Three hobby servos are pushed from behind into a block in a robot's chest. This part keeps them in and comes off for a servo change. Datum: the block's rear face, midway between two 1.6 mm screw pilots at x ±20.5; y is up. All three cases end flush with that face.

- Middle servo: case x ±6.1, y -8.9 to 13.8. Its lead leaves at y -5.8 to -4.0; its ears stick out from y 7 up.
- Outer servos: cases from |x| 9.9 outward, y 4.4 to 16.6. Leads leave at |x| 13.0 to 14.8, y 8.4 to 12.6; ears stick out from |x| 25.8.
- Two lugs stick out of the block at |x| 6.3 to 9.7, from y 4 up.
- Rearward load: 10 N from the middle servo, 2 N from each outer one.
- 100 a year, indoors.

The free strips between leads, ears and lugs draw the outline: a low bar across the middle servo, with a finger rising at each end behind the outer ones.

The bar is 7 wide, from y -3.5 to 3.5. It passes 0.5 mm above the middle lead and 0.5 mm under the lugs. The fingers are 7.5 wide and reach y 16, between each outer lead and its ears. Two 2.3 mm holes take the screws that hold it.

It is 3 mm of PLA, printed flat so that the fingers lie along the layers. With 10 N midway between screws 41 apart, the bar sees 10 x 41/4 = 103 N mm over 10.5 mm³, or 9.8 MPa. A finger loaded with 2 N at its tip sees 2.2 MPa. Corners are rounded 2 mm.

CAD program (FreeCAD, mm):

```python
"""Servo clamp. Origin: on the block's rear face, midway between the screws."""

import FreeCAD as App
import Part
from FreeCAD import Vector

LEFT, RIGHT = 1, -1
SIDES = (LEFT, RIGHT)
WALL = 2  # radius of the outline's corners
CLAMP_X = 20.5
CLAMP_T = 3
CLAMP_BAR_W, CLAMP_FINGER_W, CLAMP_FINGER_L = 7, 7.5, 16
CLEAR_D = 2.3

end = CLAMP_X + CLAMP_FINGER_W / 2
bar = Part.makeBox(2 * end, CLAMP_BAR_W, CLAMP_T, Vector(-end, -CLAMP_BAR_W / 2, 0))
fingers = [
    Part.makeBox(CLAMP_FINGER_W, CLAMP_FINGER_L, CLAMP_T,
                 Vector(s * CLAMP_X - CLAMP_FINGER_W / 2, 0, 0))
    for s in SIDES
]
clamp = bar.multiFuse(fingers).removeSplitter()

corners = [e for e in clamp.Edges if e.BoundBox.ZLength > CLAMP_T / 2]
clamp = clamp.makeFillet(WALL, corners)

for s in SIDES:
    clamp = clamp.cut(Part.makeCylinder(CLEAR_D / 2, CLAMP_T, Vector(s * CLAMP_X, 0, 0)))

result = clamp
Part.show(result)
```
